- A truck's lift-off battery door hooks behind the head of a shoulder screw. This part holds that screw on the inner side of a rear post.
- Datum: the screw's axis, and the face on which its shoulder seats.
- Screw: 8 mm shoulder 4 mm long, M6 thread 9 mm long.
- The door's 3 mm lip slides between screw head and seat face, up and down by 25 mm and then sideways. The face must be flat and clear around the screw.
- Post: its inner wall is 9 mm outboard of the axis. The wall's front edge lies 2.5 mm behind the seat face.
- Load: 430 N sideways, when the battery leans on the door in a turn.
- There are two per side, left and right, 4,800 a year in all. One shape for both sides is preferred.

Everything here hangs on one M6 thread and a flat face, so a small block of plate is enough. It is laser-cut from 10 mm S235, tapped, welded to the post's inner wall and powder coated with the chassis. The 10 mm takes the screw's whole 9 mm thread.

The lug is 24 mm wide and 40 mm high. Its straight edge lies 9 mm from the screw's axis, flat against the post, and gives a 40 mm weld line. That is ample for 430 N. The two free corners are rounded to 8 mm.

The outline is the same above and below the screw. Turned through 180°, the lug therefore fits the other side of the truck, and one part number covers all four places.

CAD program (build123d, mm):

```python
"""Door lug. Inside a rear post, for the screw that a door hooks on; the screw's axis is the origin."""

from math import acos, sin, tan
from build123d import *

PLATE_T = 6
POST_HALF = 396
DOOR_LUG = (24, 40, 10)
HOOK_X = 381


def outline(corners):
    """A face through corners (x, y) or (x, y, radius)."""
    points, edges, ends = [Vector(c[0], c[1]) for c in corners], [], []
    for k, (c, p) in enumerate(zip(corners, points)):
        a, b = (points[k - 1] - p).normalized(), (points[(k + 1) % len(points)] - p).normalized()
        if len(c) > 2 and c[2]:
            half = acos(a.dot(b)) / 2
            ends.append((p + a * (c[2] / tan(half)), p + (a + b).normalized() * (c[2] / sin(half) - c[2]), p + b * (c[2] / tan(half))))
        else:
            ends.append((p,))
    for here, after in zip(ends, ends[1:] + ends[:1]):
        if len(here) == 3:
            edges.append(Edge.make_three_point_arc(*here))
        if (after[0] - here[-1]).length > 1e-5:
            edges.append(Edge.make_line(here[-1], after[0]))
    return facing_up(Face(Wire(edges)))


def facing_up(face):
    return face if face.normal_at().Z > 0 else -face


def disc(d, x=0, y=0):
    return Pos(x, y) * Face(Wire.make_circle(d / 2))


def holes(d, points, plane, depth):
    """Holes in the piece being built, at points of a plane and along its normal."""
    extrude([plane * disc(d, *p) for p in points], amount=depth, mode=Mode.SUBTRACT)


(wide, high, thick), post = DOOR_LUG, POST_HALF - PLATE_T - HOOK_X
with BuildPart() as lug:
    extrude(outline([(post - wide, -high / 2, 8), (post, -high / 2), (post, high / 2), (post - wide, high / 2, 8)]), amount=thick)
    holes(6, [(0, 0)], Plane.XY, thick)

result = lug.part
```
